In a shaker's clear hood, a gas spring pushes on a steel arm inside, and a steel hinge bracket outside takes the force. A 10 mm acrylic pane lies between them and would crack if it were clamped hard. Two of these parts on each side must carry the force past it.

Distances are inward from the bracket's inner face.

- Acrylic pane: 0 to 10 mm, with an 8.5 mm hole.
- Steel arm: its outer face at 17.5 mm, with an M4 thread in line with the hole.
- An M4 countersunk screw passes from the bracket to the arm.
- A silicone washer, 8 x 14 x 2.5 mm, lies on the pane's inner face. It should be squeezed to 2 mm and be the only thing that presses the pane against the bracket.
- Spring force: up to 150 N across the screws' axes, 32.5 mm in from the bracket, shared by two spacers.
- Warm, damp air up to 80 °C.
- Quantity: 6,000 a year.

Screwing arm and bracket together through the acrylic would put the full clamping force on the pane. This spacer makes a metal path instead. It is 17.5 mm long, exactly from arm to bracket, so the screw tightens steel on steel.

The neck is 8 mm across and 12 mm long and passes through the pane's 8.5 mm hole with 0.25 mm of play all round. The head is 16 mm across and 5.5 mm thick. That puts its shoulder 2 mm from the pane, so the 2.5 mm silicone washer is squeezed by 0.5 mm, however hard the screw is turned. The head also covers the 14 mm washer fully and gives the arm a broad seat.

With a 4.5 mm bore for the M4 screw, the neck's wall is 1.75 mm. The spring's moment at the bracket is 150 x 32.5 = 4,900 N mm, or 2,450 N mm for each neck, which bends it at 54 MPa. Only the screw holds the neck to the bracket: tightened to 2 N m, it pulls with about 2,500 N and presses the neck at 73 MPa. So the joint stays shut, and the neck sees at most 127 MPa, below stainless steel's yield of about 200 MPa. It is turned from bar, neck first, and parted off.

CAD program (FreeCAD, mm):

```python
"""Arm spacer. z = 0 is the arm's outer face and z = 17.5 the bracket's inner face; the cheek is the acrylic pane."""

import FreeCAD as App
import Part
from FreeCAD import Vector

CLEAR = {3: 3.4, 4: 4.5, 5: 5.5, 6: 6.6}
CHEEK_T = 10
ARM_GAP = 7.5
SLEEVE_D = 8
PAD_GAP = 2


def rod(d, z0, z1):
    return Part.makeCylinder(d / 2, z1 - z0, Vector(0, 0, z0))


spacer = rod(16, 0, ARM_GAP - PAD_GAP)
spacer = spacer.fuse(rod(SLEEVE_D, 0, ARM_GAP + CHEEK_T))  # passes through the cheek to the hinge bracket
spacer = spacer.cut(rod(CLEAR[4], 0, ARM_GAP + CHEEK_T))

result = spacer.removeSplitter()
Part.show(result)
```
